A cabinet door 450 mm high drops forward through 90 degrees and must then bear a kneeling man, 800 N at its free edge, 438 mm from the pivot; we need the door's half of the hinge, two a door and 800 a year. Measured from the pivot, a fixed 10 mm pin, a second fixed 10 mm pin stands 76 mm away, 70 degrees above the horizontal toward the inside, and must stop the open door; at one of each door's two hinges, 20 mm friction washers round this pin grip the part's faces to brake the fall. The shut door's 2 mm skin has its inner face 12 mm in front of the pivot, its lower flange lies 10 mm below and ends 8 mm behind, the cabinet's floor is 55 mm below, and a lock is centred 406 mm above.

One plate can be pivot, stop and door stiffener, so I laser-cut it from 8 mm S235, drill the pivot bore to 10.2 mm and weld it into the door.

A quadrant with an arc slot runs over the second pin. The slot is 12 mm wide and ends where the pin meets it at exactly 90 degrees. The quadrant's 90 mm radius keeps the washers, which reach 86 mm, within the plate's edge, and its heel clears the floor by 6 mm.

With the knee's load shared by two lugs, each pin takes 400 x 438/76 = 2300 N. About 13 mm of steel stand behind the slot's end.

Above the quadrant the lug runs on as a rib 18 mm deep, because the skin alone would fold there. 400 N x 348 mm = 139 N m act at its root. With a 60 mm strip of skin helping, I estimate 180 MPa, to be tested. The rib stops 40 mm below the lock's centre.

The model, in CadQuery:

```python
"""Hinge lug."""

import math
import cadquery as cq

SHEET = 2  # panels and covers
DOOR_D = 22
DOOR_Z = 145
DOOR_GAP = 3
PIVOT_Y = 14
PIVOT_Z = DOOR_Z - DOOR_GAP + PIVOT_Y + 1
HINGE_LUG_T = 8
HINGE_BORE = 10.2
STAY_R, STAY_ANGLE, STAY_RIM, DOOR_SWING = 76, 70, 14, 90  # the open door hangs on a screw in each hinge's quadrant
DOOR_RIB = 18
LOCK_Z = 563


def polar(r, degrees):
    return r * math.cos(math.radians(degrees)), r * math.sin(math.radians(degrees))


HINGE_SCREW = (10, 12, 8, 13, 7)

skin, flange, rim, play = SHEET - PIVOT_Y, DOOR_Z + SHEET - PIVOT_Z, STAY_R + STAY_RIM, 1
rib, top = skin + DOOR_RIB, LOCK_Z - 40 - PIVOT_Z
heel, crown = polar(rim, STAY_ANGLE - DOOR_SWING - 13), (rib, math.sqrt(rim**2 - rib**2))

start = STAY_ANGLE - DOOR_SWING + math.degrees(play / STAY_R)
middle, end = start + DOOR_SWING / 2, start + DOOR_SWING
slot_r = HINGE_SCREW[0] / 2 + play
inner, outer = STAY_R - slot_r, STAY_R + slot_r

result = (
    cq.Workplane("YZ")
    # it runs on up the door as a rib
    .moveTo(*crown)
    .lineTo(rib, top)
    .lineTo(skin, top)
    .lineTo(skin, flange + SHEET)
    .lineTo(skin + SHEET, flange)
    .lineTo(DOOR_D - PIVOT_Y, flange)
    .lineTo(*heel)
    .threePointArc((rim, 0), crown)
    .close()
    # pivot bore
    .moveTo(0, 0)
    .circle(HINGE_BORE / 2)
    # curved slot for the stay screw
    .moveTo(*polar(inner, start))
    .threePointArc(polar(inner, middle), polar(inner, end))
    .tangentArcPoint(polar(outer, end), relative=False)
    .threePointArc(polar(outer, middle), polar(outer, start))
    .tangentArcPoint(polar(inner, start), relative=False)
    .close()
    .extrude(HINGE_LUG_T / 2, both=True)
)
```
